A drill press's table bracket grips the column by a split clamp, and this bolt draws the clamp shut by hand. It is loosened and tightened at every change of table height.

Measure along the bolt from the spot face on which it seats, 17 mm in diameter. Inward, an 11 mm clearance hole runs through the first ear to 11.5 mm. After a 2 mm slit, the second ear is threaded M10 from 13.5 to 26.5 mm. Outward, the bracket's round body bulges to 25.5 mm beyond the spot face, close beside the bolt.

The user turns the bolt with a steel bar, 9 mm in diameter and 80 mm long, which slides through it crosswise. The bar's ends are thickened to 10.5 mm and must swing past the bracket's rough cast body with about 3 mm to spare. Reckon with 100 N of hand force at 60 mm from the bolt's axis. Oil and chips are usual. We need 10,000 yearly.

The hand gives 100 N x 0.06 m = 6 N m. With the usual 0.2 for thread and seat friction, an M10 thread turns this into 6 / (0.2 x 0.010) = 3 kN of clamping. Over its 58 mm² that is 52 MPa, so free-cutting steel is strong enough. It also suits a part that is all turning and one cross hole. Blackening and the workshop's oil keep rust off.

The threaded end is 26 mm long. It reaches 12.5 mm into the second ear and stops 0.5 mm short of its outer face. A 15 mm neck forms the shoulder that presses on the 17 mm spot face.

The neck is 27 mm long to carry the bar out past the casting. The bar's axis then lies 34 mm from the seat and its thick ends begin at 28.75 mm, which clears the body by 3.25 mm.

The head is 19 mm across and 14 mm long. Its 9.2 mm cross hole lets the 9 mm bar slide and leaves 4.9 mm of steel to its left and right, 2.4 mm above and below.

The model, in FreeCAD:

```python
"""Lock bolt. M10 draw bolt of the bracket's clamp. Origin: its shoulder."""

import FreeCAD as App
import Part
from FreeCAD import Vector

X, Z = Vector(1, 0, 0), Vector(0, 0, 1)
CHAMFER = 1
LOCK_THREAD, LOCK_HEAD, LOCK_HANDLE = (10, 26), (19, 14), (9, 80)  # diameter, length
LOCK_NECK = (15, 27)
LOCK_HOLE = LOCK_HANDLE[0] + 0.2

(thread_d, thread_l), (neck_d, neck_l), (head_d, head_l) = LOCK_THREAD, LOCK_NECK, LOCK_HEAD

thread = Part.makeCylinder(thread_d / 2, thread_l, Vector(0, 0, -thread_l), Z)
neck = Part.makeCylinder(neck_d / 2, neck_l)
head = Part.makeCylinder(head_d / 2, head_l, Vector(0, 0, neck_l), Z)
bolt = thread.multiFuse([neck, head]).removeSplitter()

# Chamfer the rims of both ends
ends = (-thread_l, neck_l + head_l)
rims = [e for e in bolt.Edges if any(abs(e.CenterOfMass.z - z) < 1e-4 for z in ends)]
bolt = bolt.makeChamfer(CHAMFER, rims)

# Cross hole for the handle
hole = Part.makeCylinder(LOCK_HOLE / 2, 2 * head_d, Vector(-head_d, 0, neck_l + head_l / 2), X)
bolt = bolt.cut(hole)

result = bolt
Part.show(result)
```
